- Sloping back wall of a grain chute's outlet; it narrows the stream for a belt below and carries a switch that warns when the chute backs up.
- Datum: the outlet's lower back edge.
- Outlet: 932 mm wide inside and 540 mm high. Its depth shrinks from 772 mm at the top to 582 mm at the foot, all at this wall.
- Above it are 370 mm of straight chute, 772 × 932 mm.
- Grain: 83 kg/s at 750 kg/m³, falling mainly within 300 mm of the middle.
- Switch: M18 × 1 thread, its tip 20 mm inside. It must warn at least 3 s before the chute is full.
- Side walls are welded on.
- 12 a year.

The wall moves 190 mm over 540 mm of height, so it stands 19° off vertical. That is far steeper than grain needs to slide, and nothing will rest on it.

A flat S235 sheet, 932 × 571 mm and 4 mm thick, closes the gap between the side walls and is welded to them. Mild steel is enough, since the grain mostly falls past.

The one feature is the switch's hole, tapped M18 × 1, with a lock nut to help the four turns of thread. It sits 380 mm off the middle, outside the main stream, so passing grain does not trip it. It is 200 mm up the slope. Above that level the chute still holds about 0.5 m³, or 375 kg, which is 4.5 s of flow. The sheet is laser-cut, drilled and tapped.

The part in build123d (millimetres):

```python
"""Outlet slope."""

from build123d import *

CHUTE_W = 940
CHUTE_T = 4
OUTLET_SLOPE_L, LEVEL_SENSOR = 571, (380, 200)
SENSOR_D = 18
UPRIGHT = (Align.CENTER, Align.MIN)


def holes(d, points):
    """Through holes along z in the open part."""
    with Locations(*points):
        Hole(d / 2)


w = CHUTE_W - 2 * CHUTE_T
h = OUTLET_SLOPE_L
t = CHUTE_T
drilled = [(SENSOR_D, [LEVEL_SENSOR])]
align = UPRIGHT

with BuildPart() as piece:
    with BuildSketch():
        Rectangle(w, h, align=align)
    extrude(amount=t)
    for d, centres in drilled:
        holes(d, centres)

result = piece.part
```
